Keep warehouse dust out of a battery switch behind a small side door on a tow tractor. The door closes over an opening 305 mm wide and 262 mm high, with 6 mm corners, and when locked its inner face stands 5 mm off the panel. It overlaps the opening by 19 mm at top, bottom and lock side; at the hinge side the hinges begin 19 mm from the opening. A quarter-turn lock, worked by hand, pulls it shut and shouldn't have to pull with more than 20 N. The seal travels with the door. 150 tractors are built each year, and no cutting die will be bought.

The lock's 20 N sets the softness. The ring is about 1,190 mm long, so I keep it 6 mm wide and use soft open-cell foam that needs about 4 kPa at this squeeze: 1,190 × 6 × 0.004 = 29 N in all. The hinges take half, and the lock sees about 15 N.

The foam is 7 mm thick and is squeezed to the 5 mm gap. That leaves 2 mm to follow a door that isn't quite flat.

The ring's inner edge lies 4 mm outside the opening, so the foam bears on the panel all round and can't hang into the hole. Its outer edge is 10 mm out, which stays 9 mm inside the door's edge and 9 mm clear of the hinges. It is laser-cut in one piece, without joints that could leak or a die to pay for, and glued to the door.

The part in CadQuery (millimetres):

```python
"""Door gasket."""

import cadquery as cq

DOOR_S0 = 266
DOOR_S1 = 627
DOOR_Z0 = 350
DOOR_Z1 = 650
DOOR_LAP = 19
DOOR_HINGE_SIDE = 37
GASKET_W, GASKET_T = 6, 7  # soft open-cell foam: 4 kPa squeezes it to 5, which is 15 N at the lock


def door_opening(grow):
    s0, s1 = DOOR_S0 + DOOR_LAP, DOOR_S1 - DOOR_HINGE_SIDE
    return (
        cq.Workplane("XY")
        .center((s0 + s1) / 2, (DOOR_Z0 + DOOR_Z1) / 2)
        .rect(s1 - s0 + 2 * grow, DOOR_Z1 - DOOR_Z0 - 2 * DOOR_LAP + 2 * grow)
        .extrude(GASKET_T)
        .edges("|Z")
        .fillet(6)
    )


gasket = door_opening(4 + GASKET_W).cut(door_opening(4))

result = gasket
```
